Each of two small motors in a robot's wrist plugs into a power and a signal socket under a cover. The sockets need a holder that a fitter can reach once the cover is off.

Datum: the wrist's bend axis in the housing's side face. Give x rearward, y toward the motor and z outward. Cables come up through a window at x 107 to 129, y −44 to −27. Two M3 threads are at x 89 and 100, y −27. The motor's plate is 4 mm high and begins at y −16; the plugs go in from that side, above it. The cover's inside is at x 131 and its roof at z 27, with a 12 mm radius between.

A socket is 7 × 13 mm and snaps into a 2 mm panel. Plugging takes about 10 N. Dry, some warmth. 240 a year.

Sockets that snap in need a thin upright panel, and the panel has to stand beside the cable window while the screws are past its end. The piece is thus a panel, a short side wall and a foot, three thin walls in three directions. Sintered PA12 makes that in one go, without a mould for 240 a year, and it insulates.

The panel is 2 mm thick, as the snaps want, 23 mm long and 21 high. It stands at y −20 to −18, 2 mm short of the motor's plate. Its two windows are 7.2 × 13.2 mm and start 5.4 mm up, so the plugs pass over the plate. Its corner just clears the cover's inner radius.

The side wall turns the corner to the foot, which is 3 mm thick and begins 1 mm past the cable window. Pushing the far plug with 10 N bends the panel beside the near window, where 7.8 mm of height are left: about 27 MPa, which PA12 bears.

CAD program (build123d, mm):

```python
"""Socket holder."""

import math
from functools import cache
from build123d import *

LATCH_PLUG = (7, 13, 8)
BAY_X = (-129, -80)
SOCKET_X, SOCKET_Y, SOCKET_Z, SOCKET_PANEL, SOCKET_FOOT = (-123.5, -113), -20, 12, (23, 2, 21), (22, 16, 3)  # the two sockets beside each motor, and their holder
SOCKET_SCREW_X, SOCKET_SCREW_Y = (-100, -89), -27
CLEAR = {3: 3.4, 4: 4.5, 5: 5.5, 6: 6.6, 8: 9, 10: 11, 12: 13.5, 16: 17.5}
POINT = math.tan(math.radians(20))  # a 140 degree drill's point, for each mm of radius
UP = (0, 0, 1)
RIGHT = (1, 0, 0)
BACK = (0, 1, 0)
ON_BASE = (Align.CENTER, Align.CENTER, Align.MIN)


def facing(x, y, z, way=UP, across=None):
    """A place whose z axis looks along way."""
    return Plane((x, y, z), x_dir=across or (BACK if way[0] else RIGHT), z_dir=way).location


def raised(places, height):
    return [place * Pos(0, 0, height) for place in places]


def turned(*profile):
    """A solid of revolution about z, from (radius, z) corners; a third number rounds its corner."""
    with BuildPart() as solid:
        with BuildSketch(Plane.XZ) as outline:
            Polygon(*[corner[:2] for corner in profile], align=None)
            for r, z, blend in [corner for corner in profile if len(corner) > 2]:
                fillet(outline.vertices().sort_by_distance((r, z))[0], blend)
        revolve(axis=Axis.Z)
    return solid.part


def block(x, y, z):
    """A box between two values of each coordinate."""
    return Solid.make_box(x[1] - x[0], y[1] - y[0], z[1] - z[0], Plane((x[0], y[0], z[0])))


def remove(tool, places):
    with Locations(*places):
        add(tool, mode=Mode.SUBTRACT)


def drilled(places, d, depth, blind=False):
    remove(turned((0, 0), (d / 2, 0), (d / 2, -depth), (0, -depth - blind * POINT * d / 2)), places)


SOCKET_PLACES = [facing(x, SOCKET_Y, SOCKET_Z, BACK) for x in SOCKET_X]  # power, and encoder
SOCKET_HOLDER_HOLES = [Pos(x, SOCKET_SCREW_Y) for x in SOCKET_SCREW_X]


@cache
def make_socket_holder():
    """The harness's two sockets snap into its panel, where the motor's plugs are reached once the cover is off. Origin: on the bend axis, in the housing's side face. x looks forward here, so that the brief's x values are negative."""
    (length, t, height), (reach, width, foot) = SOCKET_PANEL, SOCKET_FOOT
    end, face = BAY_X[0] + length, SOCKET_Y + t
    with BuildPart() as holder:
        add(block((BAY_X[0], end), (SOCKET_Y, face), (0, height)))
        add(block((end - t, end), (face - width, face), (0, height)))
        add(block((end, end + reach), (face - width, face), (0, foot)))
        with Locations(*SOCKET_PLACES):
            Box(LATCH_PLUG[0] + 0.2, LATCH_PLUG[1] + 0.2, t, align=ON_BASE, mode=Mode.SUBTRACT)
        drilled(raised(SOCKET_HOLDER_HOLES, foot), CLEAR[3], foot)
    return holder.part


result = make_socket_holder()
```
